Hot R290 gas at up to 25 bar has to pass from a benchtop centrifuge's compressor, which shakes at about 50 Hz and its multiples, to a condenser that stands still. Measured from the mouth of the compressor's outlet socket, the mouth of the condenser's inlet lies 92 mm to the left, 180 mm to the front and 35 mm higher; both sockets face up, with a 6.1 mm bore 8 mm deep. The deck is 83 mm above the first socket and the cabinet's side 120 mm to its left, the compressor's 160 mm shell is centred 35 mm in front of it, the condenser's body begins 160 mm in front, and 3,000 are needed a year.

One end shakes and the other is fixed, so a short direct tube would work its brazed joints. I bend the line from one length of 6 mm copper tube and hang a U in it, in the gap between compressor and condenser: 77 mm down, 60 mm across and 77 mm up. These legs flex instead of the joints. I estimate that the line rings at 122 Hz, between the compressor's multiples at 100 and 150 Hz; that is to be tested.

The wall is 0.8 mm. At 25 bar its hoop stress is 2.5 × 4.4 / (2 × 0.8) = 6.9 MPa, which is low for soft copper.

All six bends are right angles of 22 mm radius, so one bending die makes them. That radius is over three and a half diameters, which keeps the tube round. Each end keeps at least 18 mm straight, enough to enter its 8 mm socket squarely for brazing.

CAD program (CadQuery, mm):

```python
"""Hot line, drawn at its place in the cabinet: x to the right, y to the rear, z up from the bench.
The mouth of the compressor's outlet socket is at (-235, 230, 215)."""

import cadquery as cq

LINE_D = 6
PIPE_WALL = 0.8
PIPE_BEND = 22
SOCKET_L = 8
COIL_Z = 150
COIL_PITCH = 44
COIL_TURNS = 3
PIPE_Z = COIL_Z + COIL_PITCH * COIL_TURNS
COMPRESSOR_AT = (-235, 195)
STUB_Y = 35
STUB_Z = 215
CONDENSER_AT = (-327, -55)
PORT_Y = 105
PORT_Z = 250
LOOP_DOWN, LOOP_UP, LOOP_Z = (-312, 135), (-268, 95), 205  # takes up the compressor's shake; rings at 122 Hz, between its harmonics
HOT_LINE = [*[(COMPRESSOR_AT[0], COMPRESSOR_AT[1] + STUB_Y, z) for z in (STUB_Z - SOCKET_L, PIPE_Z)],
            (*LOOP_DOWN, PIPE_Z), (*LOOP_DOWN, LOOP_Z), (*LOOP_UP, LOOP_Z), (*LOOP_UP, PIPE_Z),
            *[(CONDENSER_AT[0], CONDENSER_AT[1] + PORT_Y, z) for z in (PIPE_Z, PORT_Z - SOCKET_L)]]


def bent(corners):
    return cq.Wire.makePolygon([cq.Vector(*p) for p in corners]).fillet(PIPE_BEND)


path = bent(HOT_LINE)
d = LINE_D
wall = PIPE_WALL

result = (
    cq.Workplane("XY", origin=HOT_LINE[0])
    .circle(d / 2)
    .circle(d / 2 - wall)
    .sweep(path)
)
```
